A patrol robot's battery slides in sideways through a doorway and must be carried and guided along both its long edges. Design the support for one edge; 200 a year.

Datum: the tub's floor and the battery's centre plane.
- Battery: 150 wide, 410 long, 16 kg. Its lower long edges are rounded to 8.
- Its underside must lie 13.5 above the floor, to pass the doorway's sill and stay out of water on its way to the drains.
- The tub's side walls are 459 apart, and the support may use that whole length. Cross walls stand 155 either side of the centre plane.
- The doorway, in one side wall, is 156 wide about the centre plane, and its sill lies 11.5 above the floor.
- The tub is 2.5 mm mild steel. It is coated as a whole, after everything fixed in it is in place.

Jolts reach 3 g. The battery is slid in and out by hand, by feel.

The support needs three faces: a foot to the floor, a ledge under the battery and a guide beside it. One strip of 2 mm S235, laser-cut and folded twice to a Z, gives all three. It can be welded to the steel floor and coated with the tub.

The ledge is 20 wide. The bend over its foot and the battery's rounded edge leave about 7 mm of flat contact, which is enough. In a 3 g jolt each runner carries 16 x 9.81 x 3 / 2 = 235 N, about 6.5 mm beside the foot. Over 388 mm of 2 mm sheet that bends the ledge with only 6 MPa.

The guide rises 25 above the ledge and stands 76 from the centre plane, so the battery has 1 mm a side. The doorway leaves it 3 mm a side, so guides with square ends would stand 2 mm inside that opening and catch its front. Square ends of the ledges would catch it too, 2 mm above the sill. So both bends are cut away along the last 20 mm, and the two tongues that this leaves are set off by 3 mm, the guide's outward and the ledge's down. Their tips lie 1 mm outside the opening and 1 mm under the sill, and the battery finds its own way in. With both ends alike, one part serves both edges.

Half the battery's weight on the tip of one ledge's tongue, 78 N at 20 mm, bends its 14 mm of width with about 170 MPa, under the steel's 235. Between the tongues, at least 388 mm of the ledge carry the battery. A runner of the full 459 mm would leave no play to set it between the walls, so it is 457 long, 1 mm short at each end, and still guides the battery from the doorway on. It has no holes.

CAD program (build123d, mm):

```python
"""Battery runner. A Z section on the floor, along which the battery slides. x is measured from the battery's centre plane, z from the ground, 102.5 under the tub's floor"""

import math
from build123d import *

HALF_W = 238
TUB_T = 2.5
CLEARANCE = 100
HEM_GAP = 6
WALL = TUB_T + HEM_GAP
FLOOR_Z = CLEARANCE + TUB_T
TUB_HALF = HALF_W - WALL
BATTERY = (150, 410, 155)
LEDGE_Z = 116
RUNNER_T = 2
RUNNER = (20, 25)
RUNNER_PLAY = 1  # at each end, to the tub's wall
RUNNER_TONGUE = (20, 3)  # length, and how far the guide's is set outward and the ledge's down, to let the battery in


def folded(thickness, radius, out, *facets):
    """Sheet that lies on flat facets, on the side out of the first, and is bent where a facet shares an edge with an earlier one."""
    edges = lambda loop: list(zip(loop, loop[1:] + loop[:1]))
    normal = lambda loop: sum((a.cross(b) for a, b in edges(loop)), Vector()).normalized()
    loops, joints = [[Vector(p) for p in facet] for facet in facets], []
    if normal(loops[0]).dot(Vector(out)) < 0:
        loops[0].reverse()
    for k, loop in enumerate(loops[1:], 1):
        parent, a, b, c, d = next((j, a, b, c, d) for j in range(k) for a, b in edges(loops[j]) for c, d in edges(loop)
                                  if max((p - a).length + (p - b).length for p in (c, d)) < (b - a).length + 1e-6)
        if (b - a).dot(d - c) > 0:
            loop.reverse()
        joints.append((parent, k, a, (b - a).normalized()))
    faces, zones = [Face(Wire.make_polygon(loop)) for loop in loops], []
    for parent, child, a, along in joints:
        up, next_up = normal(loops[parent]), normal(loops[child])
        angle, inward, onward = math.acos(up.dot(next_up)), up.cross(along), along.cross(next_up)
        convex = onward.dot(up) < 0
        back = (radius if convex else radius + thickness) * math.tan(angle / 2)
        for k, way in ((parent, inward), (child, onward)):
            strip = [a + along * s + way * w for s, w in ((-2000, -1), (2000, -1), (2000, back), (-2000, back))]
            faces[k] = faces[k].cut(Face(Wire.make_polygon(strip))).face()
        zones.append((parent, child, a, along, up, inward, onward, back, angle, convex))
    solids = [Solid.extrude(face, normal(loop) * thickness) for face, loop in zip(faces, loops)]
    for parent, child, a, along, up, inward, onward, back, angle, convex in zones:
        spans = [[(Vector(v) - a).dot(along) for v in faces[k].vertices() if abs((Vector(v) - a).dot(way) - back) < 1e-5] for k, way in ((parent, inward), (child, onward))]
        start, end = (a + inward * back + along * s for s in (max(map(min, spans)), min(map(max, spans))))
        section = Face(Wire.make_polygon([start, end, end + up * thickness, start + up * thickness]))
        axis = Axis(start - up * radius, along) if convex else Axis(start + up * (radius + thickness), -along)
        solids.append(Solid.revolve(section, math.degrees(angle), axis))
    return solids[0].fuse(*solids[1:]).clean()


def across(path, y0, y1):
    """The facets of a strip from y0 to y1 along a path (x, z)."""
    return [[(a[0], y0, a[1]), (b[0], y0, b[1]), (b[0], y1, b[1]), (a[0], y1, a[1])] for a, b in zip(path, path[1:])]


(ledge, guide), (long, off), x = RUNNER, RUNNER_TONGUE, BATTERY[0] / 2 + 1
foot, top, end = x - ledge, LEDGE_Z + guide, TUB_HALF - RUNNER_PLAY
root = end - long
# The tongues are as wide as the flats between the bends, which are cut away beside them
a, b, c = foot + 2 * RUNNER_T, x - RUNNER_T, LEDGE_Z + RUNNER_T
ledge_tongues = [[(a, s * root, LEDGE_Z), (b, s * root, LEDGE_Z), (b, s * end, LEDGE_Z - off), (a, s * end, LEDGE_Z - off)] for s in (-1, 1)]
guide_tongues = [[(x, s * root, c), (x, s * root, top), (x + off, s * end, top), (x + off, s * end, c)] for s in (-1, 1)]
with BuildPart() as part:
    add(folded(RUNNER_T, RUNNER_T, (1, 0, 0), *across([(foot, FLOOR_Z), (foot, LEDGE_Z)], -end, end),
               *across([(foot, LEDGE_Z), (x, LEDGE_Z), (x, top)], -root, root), *ledge_tongues, *guide_tongues))

result = part.part
```
